- Holds the drive that twists a robot's upper arm, at the end of the arm's beam. The drive lies alongside the beam.
- Datum: the drive's axis and front face.
- Drive: case 57 mm across; six M3 threads, 6.5 deep, on a 50 mm circle, the first 30° from the direction of the beam.
- A hub 39 mm across turns in the middle. The plate of the next link turns 8.5 mm in front of the drive's face.
- Beam: its end face lies 2 mm behind the drive's face, 63 mm wide, from 39 to 57 mm off the axis. In it are three M5 threads 24.5 mm apart and, between them, two 3 mm pins 24.5 mm apart, 4 mm proud. One pin is round; the other is a diamond pin, with a relieved 2.98 mm head that is free toward the first. All lie 48 mm off the axis.
- Peak loads: 27 N m about the axis, and up to 40 N m in bending.
- Indoor use. Yearly need: 20.

The beam's end and the drive's face are 2 mm apart, and the next link turns 8.5 mm in front. A flat plate 9 mm thick fits between. Its recess, 57.1 mm wide and 2 mm deep, centres the case, and the 7 mm floor clears the turning plate by 1.5 mm. All screw heads are sunk for the same reason: M3 by 3 mm, M5 by 5 mm.

The plate is a 63 mm wide tongue with a round end, as wide as the beam, and leaves 3 mm round the case. A 41 mm hole passes the hub.

Bending of 40 N m gives about 80 MPa across the lower M3 holes. Aluminium 6061-T6 yields near 275 MPa. Twisting loads the two pins with 27 / 0.0245 = 1,100 N each, so the screws need not locate the plate.

Both faces carry features, so it is milled from both sides.

The part in OpenSCAD (millimetres):

```openscad
// Twist ring. The drive's axis is x and its front face lies at x = 130; the next link is toward +x, the beam's end toward -z.

$fn = 192;
eps = 0.01;

M3_CLEAR = 3.4;
M5_CLEAR = 5.5;
M3_HEAD = 6.2;  // counterbores
M5_HEAD = 9.5;
DOWEL_SLIP = 3.02;
LEAD_IN = 0.4;

// Elbow drive
DRIVE_R = 28.5;
DRIVE_SCREW = 3;
DRIVE_FRONT = [25, 6, 30];  // radius, count, first angle
DRIVE_CUP = 34;

SHOULDER_LONG = 61;
OUTPUT_OUT = 1;
TWIST_AT = 130;
RING = 7;  // the floor that a drive is screwed to, and the rim that centres it
REGISTER = 2;
REGISTER_PLAY = 0.1;
HUB_HIGH = 7.5;  // the cup that reaches through that floor to the output
CUP_WALL = 2.5;
HUB_ROOM = 1;
END_PLATE = RING + REGISTER;
END_SEAT = 4;
END_EDGE = 7;
WALL = 3;

// Upper beam
BEAM_HALF = DRIVE_R + WALL;
BEAM_TOP = -SHOULDER_LONG / 2 - OUTPUT_OUT - HUB_HIGH;
BEAM_DEEP = 18;
BEAM_END = TWIST_AT - REGISTER;

back_of_beam = BEAM_TOP - BEAM_DEEP;
end_screw_z = BEAM_TOP - BEAM_DEEP / 2;
end_screw_y = BEAM_HALF - END_EDGE;
register_d = 2 * DRIVE_R + REGISTER_PLAY;
hub_way = DRIVE_CUP + 2 * (CUP_WALL + HUB_ROOM);

// The 45 degree lead-in of a hole that opens at z = 0 and runs up.
module lead_in(d, mouth) {
    translate([0, 0, -eps])
        cylinder(r1 = mouth / 2 + eps, r2 = d / 2 - eps, h = (mouth - d) / 2 + 2 * eps);
}

// A clearance hole through a floor on z = 0, and the head's counterbore above the seat.
module screw_way(d, head, seat, thick) {
    translate([0, 0, -eps])
        cylinder(d = d, h = seat + 2 * eps);
    translate([0, 0, seat])
        cylinder(d = head, h = thick - seat + eps);
}

module dowel_hole(d, depth) {
    translate([0, 0, -eps])
        cylinder(d = d, h = depth + 2 * eps);
    lead_in(d, round(d) + 2 * LEAD_IN);
}

// A disc that runs out, on its tangents, to a square end at x = reach.
module lobe(radius, reach, half, corner = 2) {
    hull() {
        circle(radius);
        for (side = [-1, 1])
            translate([reach - corner, side * (half - corner)])
                circle(corner);
    }
}

module chamfered_plate(thick, edge) {
    hull() {
        translate([0, 0, edge])
            linear_extrude(thick - 2 * edge)
                children();
        linear_extrude(thick)
            offset(delta = -edge)
                children();
    }
}

// The recess for a drive's front, the way for the hub, and the counterbores.
module drive_seat() {
    translate([0, 0, -eps])
        cylinder(d = register_d, h = REGISTER + eps);
    lead_in(register_d, register_d + 2 * LEAD_IN);

    translate([0, 0, REGISTER - eps])
        cylinder(d = hub_way, h = RING + 2 * eps);
    translate([0, 0, END_PLATE])
        mirror([0, 0, 1])
            lead_in(hub_way, hub_way + 2 * LEAD_IN);

    for (k = [0 : DRIVE_FRONT[1] - 1])
        rotate([0, 0, DRIVE_FRONT[2] + 360 * k / DRIVE_FRONT[1]])
            translate([DRIVE_FRONT[0], 0, REGISTER])
                screw_way(M3_CLEAR, M3_HEAD, RING - DRIVE_SCREW, RING);
}

// Screwed and dowelled to a beam's end.
module end_plate() {
    difference() {
        chamfered_plate(END_PLATE, LEAD_IN)
            lobe(DRIVE_R + WALL, -back_of_beam, BEAM_HALF);

        for (k = [-1, 0, 1])
            translate([-end_screw_z, k * end_screw_y, 0])
                screw_way(M5_CLEAR, M5_HEAD, END_SEAT, END_PLATE);

        for (k = [-1, 1])
            translate([-end_screw_z, k * end_screw_y / 2, 0])
                dowel_hole(DOWEL_SLIP, END_PLATE);
    }
}

// Drawn lying on the beam's end, then turned so that its z looks along the link.
translate([BEAM_END, 0, 0])
    rotate([0, 90, 0])
        difference() {
            end_plate();
            drive_seat();
        }
```
